This is the rear wall of a driverless tote carrier's welded chassis. Heights are from the ground, widths from the middle line. It stands on a floor plate at 32 mm and carries two mast pads at 205 mm, 146 to 220 mm out, each loading it with up to 750 N. Side walls meet it at 195 to 200 mm. Covers screw on at ±182 mm (heights 52 and 185) and ±210 mm (70 and 180). An 80 mm wide scanner, 56 to 151 mm high, slides in from behind under a 5 mm shelf; it sweeps 150° at 84 mm, from 38.5 mm ahead of the wall's rear face. Two live 28 mm charging contacts pass at ±28 mm, height 190, in a block screwed at ±56 mm, heights 175 and 205. A contactor screws on at 121 and 179 mm to the right, height 130. Air passes at ±137 mm, height 181. We need 300 a year.

Most of this wall's work is to hold things in place and let others through, so one flat 5 mm S235 plate, laser-cut, does it all and welds to its neighbours.

The scanner's sweep is 144 mm wide each way at the rear face. The slot runs to 170 mm and is 20 mm high. It stops there to leave 50 mm of plate at each end, where the side walls and pads bring their load. A 96 mm wide opening lets the scanner and its shelf in.

The charging window is 96 × 40 mm, which keeps steel 6 mm from the live contacts. The upper block screws lie level with the wall's top edge, so a tongue rises to 225 mm to hold them.

The screws thread straight into the plate, M5 for covers and block, M4 for the contactor. They are tapped after welding, which keeps spatter out of the threads. That doesn't undo distortion, since the tap follows the laser-cut hole; the covers' 6.6 mm holes leave their M5 screws 0.8 mm each way for it.

The part in build123d (millimetres):

```python
"""Rear bulkhead, drawn lying flat: x runs to the right from the middle line, y up from the ground, z from the wall's front face to the rear."""

from build123d import *

SIDES = LEFT, RIGHT = (-1, 1)
PLATE, WEB = 10, 5  # the two thicknesses of frame and mast
GROUND = 22
FLOOR_Z = GROUND + PLATE  # top of the base plate
SHELL_REAR_SCREWS = [(s * 210, z) for s in SIDES for z in (70, 180)]
REAR_SCREWS = [(s * 182, z) for s in SIDES for z in (52, 185)]
SCAN_SLOT_Y = 170
REAR_SLOT_Z, VENTS_Y, VENTS_Z = (74, 94), 137, 181
FRAME_TOP = 205
PAD_Y = (146, 220)
EAR = 5  # from a unit's end to its screw
SCANNER = (80, 80, 95)
SCAN_Z, SCAN_PLANE, SCANNER_WAY = 84, 67, 48  # the scanner hangs head down and scans 67 from its foot
SHELF_Z = SCAN_Z + SCAN_PLANE
CONTACTOR, CONTACTOR_AT = (68, 50, 44), (150, 130)
CHARGE_BLOCK = (130, 50, 8)
CHARGE_Z = 190
CHARGE_WINDOW = (48, 20)
CHARGE_SCREWS = [(x, y) for x in (-56, 56) for y in (-15, 15)]


def holes(d, places):
    """Round holes in a sketch."""
    with Locations(*places):
        Circle(d / 2, mode=Mode.SUBTRACT)


def panel(x0, x1, y0, y1, r=0, mode=Mode.ADD):
    """A rectangle between two corners in a sketch."""
    with Locations(((x0 + x1) / 2, (y0 + y1) / 2)):
        RectangleRounded(abs(x1 - x0), abs(y1 - y0), r, mode=mode) if r else Rectangle(abs(x1 - x0), abs(y1 - y0), mode=mode)


def window(x0, x1, y0, y1, r=0):
    panel(x0, x1, y0, y1, r, Mode.SUBTRACT)


def ears(size):
    """Where the two screws of a bought unit stand."""
    return [(s * (size[0] / 2 - EAR), 0) for s in SIDES]


CONTACTOR_SCREWS = [(CONTACTOR_AT[0] + y, CONTACTOR_AT[1]) for y, _ in ears(CONTACTOR)]


def charge_window():
    """The charge contacts stay clear of steel."""
    y, z = CHARGE_WINDOW
    window(-y, y, CHARGE_Z - z, CHARGE_Z + z, 8)


with BuildPart() as wall:
    with BuildSketch():
        panel(-PAD_Y[1], PAD_Y[1], FLOOR_Z, FRAME_TOP)
        panel(-CHARGE_BLOCK[0] / 2 - 5, CHARGE_BLOCK[0] / 2 + 5, FRAME_TOP - 20, CHARGE_Z + 35, 10)
        charge_window()
        window(-SCANNER_WAY, SCANNER_WAY, SHELF_Z - SCANNER[2] - 2, SHELF_Z + WEB)  # the scanner slides in under its shelf
        window(-SCAN_SLOT_Y, SCAN_SLOT_Y, *REAR_SLOT_Z, 8)
        for s in SIDES:
            window(s * (VENTS_Y - 22), s * (VENTS_Y + 22), VENTS_Z - 15, VENTS_Z + 15, 8)
        holes(5, SHELL_REAR_SCREWS + REAR_SCREWS + [(x, CHARGE_Z + y) for x, y in CHARGE_SCREWS])  # M5
        holes(4, CONTACTOR_SCREWS)  # M4
    extrude(amount=WEB)

result = wall.part
```
